A hand-turned spindle passes through a submersible's hatch lid, and this part guides it and seals against it. Heights start at the lid's underside. The lid has a flat stainless plate from 0 to 19.5 mm and a stainless dome that crosses the spindle's axis between 104 and 116 mm. The spindle's journal is 24.94 mm. It enters from below, already wearing an O-ring that measures about 26.2 mm across when free and ends up 55 mm above the underside. A handwheel with a 40 mm hub sits on your part's upper end. Outside is sea water at up to 2.0 MPa, inside is the cabin. Four a year.

The part must tie plate and dome together and keep one true bore through both. I turn it from 316 bar, 50 mm outside and 125 mm long. It starts flush with the underside and stands about 9 mm out of the dome, which leaves room for a weld.

The finished bore is 25 mm, 0.06 mm over the journal. Welding would pull a finished bore out of line, so it is first drilled small, then opened and reamed in the welded lid. The upper end of the bore has a 1 mm chamfer. The lower end has a cone at 20° to the axis, 2.75 mm long. Its mouth is 27 mm, wide enough to take in the 26.2 mm O-ring. A 1 mm chamfer would be as wide but too steep: at 45° it squeezes the ring by 1.2 mm over a sharp edge, which can cut it. The edge where the cone meets the bore is rounded to a 3 mm radius and polished. Cone and rounding are cut last, after the reaming.

The sea pushes the spindle inward with 2.0 x 491 = 980 N, and the handwheel's hub rests that on the upper face at about 1.4 MPa.

CAD program (build123d, mm):

```python
"""Hatch sleeve."""

import math
from build123d import *

SPINDLE_D = 25
SLEEVE_D = 50
SLEEVE_L = 125
LEAD_IN = (1, 2.75, 3)      # depth and length of the cone that leads the O-ring in, and radius of its polished inner edge; cut after reaming


def sin(angle):
    return math.sin(math.radians(angle))


def tan(angle):
    return math.tan(math.radians(angle))


def rounded_path(points, radii, closed=False):
    """Lines through the points, with an arc of its radius at each corner."""
    points, ends = [Vector(*p) for p in points], []
    for k, (point, radius) in enumerate(zip(points, radii)):
        if not radius:
            ends.append((point, None, point))
            continue
        back, on = (points[k - 1] - point).normalized(), (points[(k + 1) % len(points)] - point).normalized()
        half = back.get_angle(on) / 2
        ends.append((point + back * (radius / tan(half)), point + (back + on).normalized() * (radius / sin(half) - radius), point + on * (radius / tan(half))))
    edges = []
    for k, (start, middle, end) in enumerate(ends):
        if middle is not None:
            edges.append(Edge.make_three_point_arc(start, middle, end))
        following = ends[(k + 1) % len(ends)][0]
        if (closed or k + 1 < len(ends)) and (following - end).length > 1e-4:
            edges.append(Edge.make_line(end, following))
    return Wire(edges)


def outline(*corners):
    """A face through corners (x, y) or (x, y, radius)."""
    face = Face(rounded_path([c[:2] for c in corners], [c[2] if len(c) > 2 else 0 for c in corners], closed=True))
    return face if face.normal_at().Z > 0 else -face


def half_section(*corners):
    """The section (radius, z) of a round piece, ready to revolve about z."""
    return Plane.XZ * outline(*corners)


inside, outside = SPINDLE_D / 2, SLEEVE_D / 2
with BuildPart() as sleeve:
    revolve(half_section((inside + LEAD_IN[0], 0), (outside - 1, 0), (outside, 1), (outside, SLEEVE_L - 1), (outside - 1, SLEEVE_L), (inside + 1, SLEEVE_L), (inside, SLEEVE_L - 1), (inside, *LEAD_IN[1:])), Axis.Z)

result = sleeve.part
```
